Please design the rear cover of the robot's base. Luggage and shoes will hit it. Datum: floor under the robot's middle, y to the rear.

- It meets the front cover at y 9, where the base is 420 wide, and may reach y 245. The tower above starts at z 275, 400 wide, ending at y 240.
- M4 threads in two pillars: rear faces at y 49, x ±156, z 211.
- Chassis edge to steady it: 3 mm sheet, z 82 to 85, ending at y 235. Side stays: outer faces at x ±205, around z 68.
- Charging block: pad 112 x 50 at z 135, flange seat at y 234, screws at x ±68.
- Two knobs, 26 across, at x ±112, z 135, ending at y 242.5; their bezels end at y 225.5.
- An 8 mm jack in the side at negative x (the left as seen from the front), y 88, z 252.
- Vents for a 60 mm fan, 8 cm² or more.

3,000 a year, visible.

The cover is a 3 mm PC-ABS moulding, painted. I take PC-ABS over plain ABS for the knocks at shoe height.

The pillars stand almost 200 mm inside the back. A slot across the whole width brings the wall in to y 52, so its inner face lies on them and the screws sit deep in the slot. The slot narrows by 2.5 mm at top and bottom toward its wall, which is its draft.

Below, pairs of ribs take the chassis edge between them with 0.4 mm of play at their roots, and two ribs a side back onto the stays.

Each knob sits in a well 16 deep, 54 wide at the mouth, with a 31 mm hole. Its floor is 0.5 clear of the bezel, and the knob stays inside the outline. Thirteen vents of 4 x 20 give 10 cm².

The skirt draws in above a bead, and both rims have draft. The jack's hole lies askew to the pull and is drilled.

The part in build123d (millimetres):

```python
"""Rear shell."""

import math
from functools import cache
from build123d import *

SIDES = (1, -1)  # right, left, as seen from the front
DRAFT = 1.0
LEAST_DRAFT = 0.6
WALL = 3.0
ROOT_R = WALL / 2
RIB = 1.6
SMALL_BOSS, SMALL_PILOT = 6.0, 2.3  # for 2.9 mm thread-forming screws
GAP = 0.5  # fixed seams
CLEAR = {2.5: 2.9, 3: 3.4, 3.5: 3.9, 4: 4.5, 5: 5.5, 6: 6.6, 8: 9.0}
TOWER_Y = 240
TOWER_R = 70
WAIST_Z = 275  # tower meets base
BASE_X, BASE_Y, BASE_R, BASE_BOW = 210, 245, 72, 3200
BAND_X, BAND_BOW = 201.8, 50000  # the base narrows to this under the tower
BASE_SEAM_Y = 9
SKIRT_Z, SKIRT_SAG = 35, 4
BEAD_Z, TUCK = (39.5, 42), 1.2  # below z 102 the skirt draws in, and comes out again in a bead along its rim
LEAN_Z = 226
CHEEK_Z, CHEEK_DEPTH, BROW = (102, 186), 3.5, 4
SHIELD_X = (31, 89)  # half width of the V at its foot and under the brow
FRONT_SLOT = (-117, 222, 251)  # y of its wall, z of its lips
REAR_SLOT = (52, 201, 234)
SLOT_FLARE, SLOT_R = 2.5, 2
STOP_Z, WELL_D, WELL_FLOOR_D, WELL_DEPTH = 160, 54, 44, 16
SCOOP_Z = (68, 215)
PAD_X = 205
JACK_AT, JACK_D = (88, 252), 8
CONTACT_Z = 135
CONTACT_PAD = (112, 50)
BLOCK_SCREW_X = 68
VENT_Z, VENT_PITCH, VENTS = 178, 9, 13
SERVICE_X, SERVICE_Z, SERVICE_HOLE = 112, 135, 31  # two wells in the back: brake release at positive x, main switch at negative x
STEEL = 3.0
STEP_Z = 82
STEP_TOP = STEP_Z + STEEL
DECK_Z = 182
DECK_TOP = DECK_Z + STEEL
CLAW_X, CLAW_GUSSET = (31, 92), 20
PILLAR_X = 156
PILLAR_CROSS = 13
TOWER_FLOOR_Z = 263
PILLAR_MID = (DECK_TOP + TOWER_FLOOR_Z) / 2


def tan(degrees):
    return math.tan(math.radians(degrees))


def level(z, way=1):
    """Sketch plane (x, y) at height z; facing down, its second axis is -y."""
    return Plane((0, 0, z), (1, 0, 0), (0, 0, way))


def front(y):
    """Sketch plane (x, z) at y, facing -y."""
    return Plane.XZ.offset(-y)


def side(x):
    """Sketch plane (y, z) at x, facing +x."""
    return Plane.YZ.offset(x)


def spot(x, y, z, way=(0, 0, 1)):
    """A place whose z axis points that way."""
    return Plane((x, y, z), (0, 1, 0) if abs(way[0]) > 0.5 else (1, 0, 0), way).location


FORE = (0, -1, 0)
AFT = (0, 1, 0)


def outline(*corners):
    """A polygon of corners (u, v), or (u, v, radius) where it is rounded."""
    turn = sum(a[0] * b[1] - a[1] * b[0] for a, b in zip(corners, corners[1:] + corners[:1]))
    with BuildSketch() as sketch:
        Polygon(*[c[:2] for c in (corners if turn > 0 else corners[::-1])], align=None)
        for u, v, radius in (c for c in corners if len(c) > 2 and c[2]):
            fillet(sketch.vertices().sort_by_distance((u, v, 0))[0], radius)
    return sketch.sketch


def both_sides(*corners):
    """An outline that is symmetric about u = 0, from its right half."""
    return outline(*corners, *[(-c[0], *c[1:]) for c in corners[::-1] if c[0]])


def oblong(u0, u1, v0, v1, radius=0):
    return outline((u0, v0, radius), (u1, v0, radius), (u1, v1, radius), (u0, v1, radius))


def prism(plane, sketch, amount, taper=0, mode=Mode.ADD):
    return extrude(plane * sketch, amount, dir=plane.z_dir, taper=taper, mode=mode)


def pegs(places, d, length, taper=0, mode=Mode.ADD):
    """Round pegs that reach back from their places, d across there and growing by the taper."""
    with Locations(*places):
        down = (Align.CENTER, Align.CENTER, Align.MAX)
        if taper:
            Cone(d / 2 + length * tan(taper), d / 2, length, align=down, mode=mode)
        else:
            Cylinder(d / 2, length, align=down, mode=mode)


def holes(places, d, depth, taper=0):
    pegs(places, d, depth, -taper, Mode.SUBTRACT)


def on_front(points, y, way=FORE):
    return [spot(x, y, z, way) for x, z in points]


SERVICES = [(x * SERVICE_X, SERVICE_Z) for x in SIDES]


def bow_centre(half, bow, lead, end):
    return Vector(half - bow * math.cos(math.radians(lead)), BASE_SEAM_Y - end * bow * math.sin(math.radians(lead)))


def base_plan(half, length, corner, bow, lead, end, inset):
    """Plan of the front (end -1) or rear half of the base: bowed sides, round corners, a flat end."""
    centre, y = bow_centre(half, bow, lead, end), end * (length - corner)
    hub = Vector(centre.X + math.sqrt((bow - corner) ** 2 - (y - centre.Y) ** 2), y)
    start = Vector(centre.X + math.sqrt((bow - inset) ** 2 - (BASE_SEAM_Y - centre.Y) ** 2), BASE_SEAM_Y)
    blend = centre + (hub - centre).normalized() * (bow - inset)
    tip = Vector(hub.X, end * (length - inset))
    with BuildSketch() as plan:
        with BuildLine():
            RadiusArc(start, blend, -end * (bow - inset))
            RadiusArc(blend, tip, -end * (corner - inset))
            mirror(about=Plane.YZ)
            Line(tip, (-tip.X, tip.Y))
            Line(start, (-start.X, start.Y))
        make_face()
    return plan.sketch


def flank(y, z):
    """The place on the left side of the base where it leans in, with z pointing out."""
    def point(y, z):
        end, share = math.copysign(1, y - BASE_SEAM_Y), (z - LEAN_Z) / (WAIST_Z - LEAN_Z)
        low, high = [(c := bow_centre(half, bow, lead, end)).X + math.sqrt(bow**2 - (y - c.Y) ** 2) for half, bow, lead in ((BASE_X, BASE_BOW, DRAFT), (BAND_X, BAND_BOW, LEAST_DRAFT))]
        return Vector(-low - share * (high - low), y, z)
    here = point(y, z)
    return Plane(here, point(y + 1, z) - here, (point(y, z + 1) - here).cross(point(y + 1, z) - here)).location


def wells(end):
    return [spot(0, -BASE_Y, STOP_Z, FORE)] if end < 0 else on_front(SERVICES, BASE_Y, AFT)


def well_edges(edges, end, depth):
    """The circles of the wells at that depth."""
    centres = [(well * Pos(0, 0, -depth)).position for well in wells(end)]
    return [e for e in edges if any(all(abs((e @ k).Y - c.Y) < 0.01 and (e @ k - c).length < WELL_D / 2 + WALL for k in (0, 0.5, 1)) for c in centres)]


@cache
def base_body(end, inset=0.0):
    """The front (end -1) or rear half of the base as a solid, inset from its skin."""
    def skirt(back=0, tuck=0):
        return base_plan(BASE_X, BASE_Y - back, BASE_R, BASE_BOW, DRAFT, end, inset + tuck)
    rows = [(SKIRT_Z - 2 * SKIRT_SAG, skirt()), (BEAD_Z[0], skirt()), (BEAD_Z[1], skirt(tuck=TUCK)), (CHEEK_Z[0], skirt()), (LEAN_Z, skirt()), (WAIST_Z, base_plan(BAND_X, TOWER_Y, TOWER_R, BAND_BOW, LEAST_DRAFT, end, inset))]
    brow_z = CHEEK_Z[1] + BROW - 0.4 * inset
    if end < 0:
        rows[-2:-2] = [(brow_z - BROW, skirt(CHEEK_DEPTH)), (brow_z, skirt())]
    wall_y, low, high = FRONT_SLOT if end < 0 else REAR_SLOT
    wall_y, mouth_y = wall_y - end * inset, end * (BASE_Y + 1)
    with BuildPart() as body:
        loft([level(z) * plan for z, plan in rows], ruled=True)
        if end < 0:
            def shield(flare):
                return both_sides((SHIELD_X[0] + flare, CHEEK_Z[0]), (SHIELD_X[1] + flare, brow_z))
            loft([front(inset - BASE_Y) * shield(-0.4 * inset), front(inset - BASE_Y + 5) * shield(5 - 0.4 * inset)], ruled=True)
        slope = math.degrees(math.atan((WELL_D - WELL_FLOOR_D) / 2 / WELL_DEPTH))
        holes(wells(end), WELL_D + 2 * inset / math.cos(math.radians(slope)), WELL_DEPTH + inset, slope)
        fillet(well_edges(body.edges(), end, WELL_DEPTH + inset), ROOT_R + inset)
        corner = SLOT_R * (1 + inset / WALL)
        slot = outline((mouth_y, low - inset), (wall_y, low + SLOT_FLARE - inset, corner), (wall_y, high - SLOT_FLARE + inset, corner), (mouth_y, high + inset))
        prism(side(-2 * BASE_X), slot, 4 * BASE_X, mode=Mode.SUBTRACT)
    return body.part


@cache
def base_room(end):
    """The inside of a shell, rounded where the slot and the wells meet the skin."""
    wall_y, low, high = FRONT_SLOT if end < 0 else REAR_SLOT
    with BuildPart() as room:
        add(base_body(end, WALL))
        round_slot = [e for e in room.edges() if e.length < 1.5 * BASE_X and all(low - WALL < v.Z < high + WALL for v in e.vertices())]
        fillet(round_slot + well_edges(room.edges(), end, WALL), ROOT_R)
    return room.part


def base_rims(end):
    """Side view of a shell: away from the seam the upper rim falls and the lower one rises, which is their draft."""
    seam, tip = BASE_SEAM_Y + end * GAP / 2, end * (BASE_Y + 1)
    return outline((seam, SKIRT_Z - SKIRT_SAG), (tip, SKIRT_Z), (tip, WAIST_Z - 2.6), (seam, WAIST_Z - 0.2))


def pan_claws(end):
    """Ribs that take the chassis edge between them."""
    for x in (hand * x for hand in SIDES for x in CLAW_X):
        upper, lower = [Plane((x, end * (BASE_Y - WALL + 0.5), z), (1, 0, 0), (0, -end, 0)) for z in (STEP_TOP + 1.6, STEP_Z - 1.6)]
        for root in (upper, lower):
            prism(root, oblong(-6, 6, -1.2, 1.2), 13, DRAFT)
        loft([lower.offset(run) * oblong(-half, half, *sorted((0, -end * drop))) for run, half, drop in ((0, 1, CLAW_GUSSET), (12, 0.8, 2))], ruled=True)


def stay_pads(end, heights, half):
    """Pads or ribs beside the seam, with which a shell lies on the stays."""
    for hand in SIDES:
        for z in heights:
            loft([front(BASE_SEAM_Y + end * run) * oblong(*sorted((hand * x, hand * BASE_X)), z - h, z + h) for run, x, h in ((0, PAD_X + 0.1, half), (99, PAD_X - 0.9, half + 1))], ruled=True)


def shell_screws(end):
    return [(x * PILLAR_X, PILLAR_MID - end * PILLAR_CROSS) for x in SIDES]


def block_screws():
    return [(x * BLOCK_SCREW_X, CONTACT_Z) for x in SIDES]


BLOCK_Y = BASE_Y - WALL - 8  # the contact block's flange lies on bosses that end here


@cache
def rear_shell_blank():
    """The rear shell as it leaves the mould."""
    with BuildPart() as shell:
        add(base_body(1))
        add(base_room(1), mode=Mode.SUBTRACT)
        with BuildPart():
            stay_pads(1, [SCOOP_Z[0] + z * 5 for z in SIDES], RIB / 2)
            add(base_body(1, WALL / 2), mode=Mode.INTERSECT)
        prism(side(-2 * BASE_X), base_rims(1), 4 * BASE_X, mode=Mode.INTERSECT)
        pan_claws(1)
        pegs(on_front(block_screws(), BLOCK_Y), SMALL_BOSS, 9, DRAFT)
        holes(on_front(block_screws(), BLOCK_Y), SMALL_PILOT, 8.5)
        with BuildSketch(front(BASE_Y)):
            with Locations((0, CONTACT_Z)):
                RectangleRounded(CONTACT_PAD[0] + 1, CONTACT_PAD[1] + 1, 5.5)
            with Locations((0, VENT_Z)):
                with GridLocations(VENT_PITCH, 0, VENTS, 1):
                    SlotOverall(20, 4, rotation=90)
        extrude(amount=WALL, mode=Mode.SUBTRACT)
        holes(on_front(shell_screws(1), REAR_SLOT[0], AFT), CLEAR[4], WALL)
        holes(on_front(SERVICES, BASE_Y - WELL_DEPTH, AFT), SERVICE_HOLE, WALL)
    return shell.part


with BuildPart() as shell:
    add(rear_shell_blank())
    holes([flank(*JACK_AT) * Pos(0, 0, 2)], JACK_D + 0.2, WALL + 4)

result = shell.part
```
